A small outrunner motor turns a propeller directly at up to 15,900 rpm. Its shaft joins rotor, bearings and propeller. Heights are in mm above the motor's mounting face.
- Bearings with 5 mm bores sit at 3.5 to 8.5 and 21 to 26. Their inner rings are 6.9 across, the outer rings begin at 7.3, and a sleeve fills the space between the inner rings.
- Rings and sleeve must be clamped together on the shaft from below, and the rotor must draw out for service. Below 3.5 there is free room down to 0.
- The rotor's bell has a 5.00 mm bore from 27 to 31 and must be fixed for good.
- The propeller's hub stands on the bell from 31 to 41.5. An M5 locknut 7.1 high holds it.
- The propeller pulls up with 45 N.
- Outdoor use and occasional crashes.
- 8,000 a year.

Crashes bend shafts and bearings wear them, so this one is hardened stainless 420: turned with grinding stock, hardened, then ground.

The lower part is 4.99 mm, which slides in the bearings, so the rotor can be drawn out. A 6.8 mm collar from 26 to 27 rests on the upper inner ring and stays clear of the outer one. Above it, 5.03 mm is pressed into the bell with 0.03 mm of interference. The top is 5 mm for the M5 thread and ends at 49.5, 0.9 mm above the nut.

The lower end is tapped M3, 7.5 mm deep, for a screw and washer that clamp rings and sleeve against the collar. The shaft stops at 4.0, half a millimetre inside the lower ring, so the washer bears on the ring and not on the shaft. The ring of steel round that thread carries 45 N at under 4 MPa. A small centre hole in the top and the M3 hole at the other end support the shaft for grinding. Plain mouths would give a centre only an edge to run on, so both have a 60° countersink as its seat: 2.5 mm across at the top, over the 1.5 mm drill hole, and 3.6 mm at the bottom, over the thread. All the shaft's diameters can so be ground true to each other.

The model, in CadQuery:

```python
"""Shaft."""

import cadquery as cq

TUBE_TOP = 26
BEARING_BORE = 5
BEARING_W = 5
BEARING_Z = (3.5, TUBE_TOP - BEARING_W)
BELL_ROOF = 27
SEAT_Z = 31
SHAFT_D = 5
SHAFT_PRESS_D = 5.03
COLLAR_D = 6.8
SHAFT_TOP = 49.5
JOURNAL_D = BEARING_BORE - 0.01  # g6: the rotor draws out of its bearings
SHAFT_Z = BEARING_Z[0] + 0.5
SHAFT_TAP, SHAFT_DRILL, CENTRE_D, CENTRE_DEPTH = 7.5, 10, 1.5, 2.5
TAP_MOUTH, CENTRE_MOUTH = 3.6, 2.5  # 60 degree countersinks: the shaft is ground between centres
CONE_60 = 3 ** 0.5 / 2  # the height of a 60 degree cone, for a width of 1
LEAD_IN = 0.3


def turned(profile):
    """The half section through (radius, z), revolved about z."""
    return cq.Workplane("XZ").polyline(profile).close().revolve(360, (0, 0, 0), (0, 1, 0))


def drilled(diameter, depth):
    """The room of a drill, from z = 0 up, with its 118 degree point."""
    return turned([(0, 0), (diameter / 2, 0), (diameter / 2, depth), (0, depth + 0.3 * diameter)])


def countersunk(mouth):
    """The room of a 60 degree countersink, from z = 0 up."""
    return turned([(0, 0), (mouth / 2, 0), (0, CONE_60 * mouth)])


r, journal, press = SHAFT_D / 2, JOURNAL_D / 2, SHAFT_PRESS_D / 2
shaft = turned([(0, SHAFT_Z), (journal - LEAD_IN, SHAFT_Z), (journal, SHAFT_Z + LEAD_IN), (journal, TUBE_TOP), (COLLAR_D / 2, TUBE_TOP), (COLLAR_D / 2, BELL_ROOF),
                (press, BELL_ROOF), (press, SEAT_Z), (r, SEAT_Z), (r, SHAFT_TOP - 0.5), (r - 0.5, SHAFT_TOP), (0, SHAFT_TOP)])

tap = cq.Workplane("XY").circle(1.5).extrude(SHAFT_TAP)
for room in (tap, drilled(2.5, SHAFT_DRILL), countersunk(TAP_MOUTH)):
    shaft = shaft.cut(room.translate((0, 0, SHAFT_Z)))

for room in (drilled(CENTRE_D, CENTRE_DEPTH), countersunk(CENTRE_MOUTH)):
    shaft = shaft.cut(room.rotate((0, 0, 0), (1, 0, 0), 180).translate((0, 0, SHAFT_TOP)))

result = shaft
```
